A humming transformer core stands on rubber pads inside a steel case. At each of four mounts, a part is needed above the core's flange to stop metal touching metal and to hold the core down.

Heights are from the case floor, on the mount's axis:
- a steel sleeve, 18 mm outside, stands from 0 to 20;
- a steel washer, 40 mm across, lies on the sleeve at 20 and is bolted down hard;
- the flange is 4 mm thick, from 9 to 13, with a 24 mm hole; it is clear for 21 mm round the axis;
- the rubber pad below ends at 9.

The part must keep sleeve and washer off the flange, and sit under light, fixed pressure. When the unit is craned by its core, the case hangs from these mounts: allow 300 N each. Surroundings are indoor air from the floor, up to 40 °C. Yearly need: 8,000.

Two metal contacts have to be prevented: flange to washer, and flange to sleeve. One stepped rubber ring does both. Chloroprene is soft enough to isolate hum and stands up to indoor air for years.

The collar is 40 mm across, to match the washer, and 8 mm thick. The space between flange and washer is 7 mm, so the bolted sleeve squeezes it by exactly 1 mm. Outside the 24 mm hole the collar bears on about 800 mm²; 300 N adds only 0.4 MPa.

A neck of 23.6 mm fills the flange's 4 mm thickness and keeps 2.6 mm of rubber round the sleeve. The bore is 18.4 mm, so the bush slides over the sleeve by hand. A 1 mm round at the neck's tip leads it into the hole.

It is compression-moulded from a weighed charge. The mould parts at the collar's top face, and the shape has no undercut.

The model, in build123d:

```python
"""Isolation bush. Keeps the pad's sleeve and washer off the core's flange, and holds that down in transport.
Drawn unsqueezed; the origin is on the flange's top face, 13 above the case floor."""

from build123d import *

STANDING = (Align.CENTER, Align.CENTER, Align.MIN)
HANGING = (Align.CENTER, Align.CENTER, Align.MAX)
PLATE = 4
BUSH_D, BUSH_T, BUSH_BORE = 40, 8, 18.4  # the collar's diameter and thickness, and the bore
BUSH_NECK = 23.6
BUSH_LEAD = 1

with BuildPart() as bush:
    Cylinder(BUSH_D / 2, BUSH_T, align=STANDING)
    Cylinder(BUSH_NECK / 2, PLATE, align=HANGING)
    fillet(bush.edges().sort_by(Axis.Z)[0], BUSH_LEAD)
    Hole(BUSH_BORE / 2)

result = bush.part
```
